- Steps up the thumb's force inside a stapler's handle.
- Datum: the 3 mm handle pin it turns on. Positions are given as forward / up.
- It pushes a loose 3 mm contact pin, carried by the driver arm, which also has to follow when the handle opens:

| Handle, nose up | Contact pin |
|---|---|
| 25° (rest) | 7.6 / 8.7 mm |
| 3.5° (pressed) | 9.0 / 5.3 mm |
| 148° (open) | -24.1 / 9.6 mm |

- Frame: 16 mm wide, between this part's sides; it also has to be kept from losing a plain 15.8 mm pin, 8.5 mm behind the datum.
- Handle shell: 18.6 mm wide inside, with a round back of 12.6 mm radius. It rests on this part 10 mm above the datum, measured square to the handle, and hooks in 28 to 32 mm forward with a claw 6 mm wide.
- Thumb: 60 N, 60 mm forward.
- 20,000 strokes; 500,000 a year.

Turned into the handle's own frame, all three positions of the contact pin lie on one straight line, 4.7 mm above the pivot. So a plain straight slot both presses the arm and lifts it.

- **Load:** at the end of the stroke the pin is 9.35 mm from the pivot along the slot. It takes 60 x 60 / 9.35 = 385 N, shared by two slots.
- **Material:** C45, 0.8 mm, pressed, hardened to 48 HRC against wear in the slots, and blackened.
- **Form:** an inverted channel 17.9 mm wide. Its walls straddle the frame with 0.15 mm on each side, and close off the plain pin's ends.
- **Web:** it runs from 22 to 56 mm forward under the shell. A window 3.5 x 6.2 mm takes the claw.
- **Weak spot:** where the web ends, only 1.24 mm of wall is left over each slot, and it is in tension. The nominal stress is about 190 MPa. A notch with 0.45 mm radius and a long slope to the rear keep the peak down; it needs a fatigue test.

The model, in OpenSCAD:

```openscad
// Pressing lever.

$fn = 96;
eps = 0.01;

PIN_HOLE = 3.1;
REAR_X = 8.5;
CONTACT = [-16.8, 7.3];  // greased contact pin in the arm
ARM_TILT = 5;
HANDLE_TILT = 25;
ARM_OPEN = 125;  // for loading: far enough for the feed spring to pull the pusher back
CLAMP = 6.76;  // magazine's swing down to the anvil
LEVER_T = 0.8;
LEVER_R = 1.2;
LEVER_HALF = 8.95;
LEVER_TOP = 10;
LEVER_BEND = LEVER_TOP - LEVER_T - LEVER_R;
// the wall over the slot is in tension: its relief is rounded, and runs out on a long slope
WEB_END = -22;
WEB_RELIEF_Z = LEVER_BEND - 0.5;
WEB_RELIEF_R = 0.45;
LEVER_WALL = [  // x, z, corner radius
    [-56, LEVER_BEND, 0], [-56, 5, 2], [-22, -1, 5], [0, -9.8, 8],
    [9.8, -4, 8], [9.8, 9.6, 8.5], [-14, 9.6, 5], [-20, WEB_RELIEF_Z, 5],
    [WEB_END, WEB_RELIEF_Z, WEB_RELIEF_R], [WEB_END, LEVER_BEND, 0]
];
CLAW_X = -31.5;
CLAW_W = 6;
CLAW_T = 1.6;
CLAW_TOE = 1.5;
CLAW_WINDOW = [
    [CLAW_X - 0.1, CLAW_X + CLAW_T + CLAW_TOE + 0.3],
    [-CLAW_W / 2 - 0.1, CLAW_W / 2 + 0.1]
];

// A point [x, z] after its piece has swung nose-up by angle.
function turned(point, angle) = [
    point[0] * cos(angle) + point[1] * sin(angle),
    point[1] * cos(angle) - point[0] * sin(angle)
];

function contact_at(arm_angle) = turned(CONTACT, arm_angle) + [REAR_X, 0];

SLOT_Z = turned(contact_at(ARM_TILT), -HANDLE_TILT)[1];

function slot_x(arm_angle) = -sqrt(pow(norm(contact_at(arm_angle)), 2) - pow(SLOT_Z, 2));

LEVER_SLOT = [slot_x(ARM_OPEN) + 0.05, slot_x(-CLAMP) + 0.3];

function unit(v) = v / norm(v);

// Points of an arc that starts at angle a and turns by sweep.
function arc(center, r, a, sweep) =
    let (n = max(1, ceil($fn * abs(sweep) / 360)))
    [for (i = [0:n]) center + r * [cos(a + sweep * i / n), sin(a + sweep * i / n)]];

// The arc that rounds corner p with radius r.
function rounded(before, p, after, r) =
    let (
        u = unit(before - p),
        v = unit(after - p),
        half_angle = acos(u * v) / 2,
        reach = r / tan(half_angle),
        center = p + unit(u + v) * r / sin(half_angle),
        from = p + u * reach - center,
        to = p + v * reach - center,
        a = atan2(from[1], from[0]),
        sweep = (atan2(to[1], to[0]) - a + 540) % 360 - 180
    )
    arc(center, r, a, sweep);

// A closed outline with rounded corners; the first and last corners are sharp.
module outline(corners) {
    points = [for (c = corners) [c[0], c[1]]];
    last = len(points) - 1;
    polygon(concat(
        [points[0]],
        [for (i = [1:last - 1])
            each rounded(points[i - 1], points[i], points[i + 1], corners[i][2])],
        [points[last]]
    ));
}

// A web with two walls; the wall's first and last corners end the bend.
module channel(wall, half, t, r) {
    x0 = wall[0][0];
    x1 = wall[len(wall) - 1][0];
    bend = wall[0][1];
    flat = half - t - r;  // half the web's width between the bends

    // web, sunk into the walls by eps
    translate([x0, 0, 0])
        rotate([90, 0, 90])
            linear_extrude(x1 - x0)
                polygon(concat(
                    [[-half, bend - eps]],
                    arc([-flat, bend], t + r, 180, -90),
                    arc([flat, bend], t + r, 90, -90),
                    [[half, bend - eps], [half - t, bend - eps]],
                    arc([flat, bend], r, 0, 90),
                    arc([-flat, bend], r, 90, 90),
                    [[-half + t, bend - eps]]
                ));

    // walls
    for (y = [half, t - half])
        translate([0, y, 0])
            rotate([90, 0, 0])
                linear_extrude(t)
                    outline(wall);
}

module block(xs, ys, zs) {
    translate([xs[0], ys[0], zs[0]])
        cube([xs[1] - xs[0], ys[1] - ys[0], zs[1] - zs[0]]);
}

module pin_cuts() {
    rotate([90, 0, 0])
        linear_extrude(2 * (LEVER_HALF + eps), center = true) {
            circle(d = PIN_HOLE);
            hull()
                for (x = LEVER_SLOT)
                    translate([x, SLOT_Z])
                        circle(d = PIN_HOLE);
        }
}

difference() {
    channel(LEVER_WALL, LEVER_HALF, LEVER_T, LEVER_R);
    pin_cuts();
    block(CLAW_WINDOW[0], CLAW_WINDOW[1], [LEVER_BEND, LEVER_TOP + eps]);
}
```
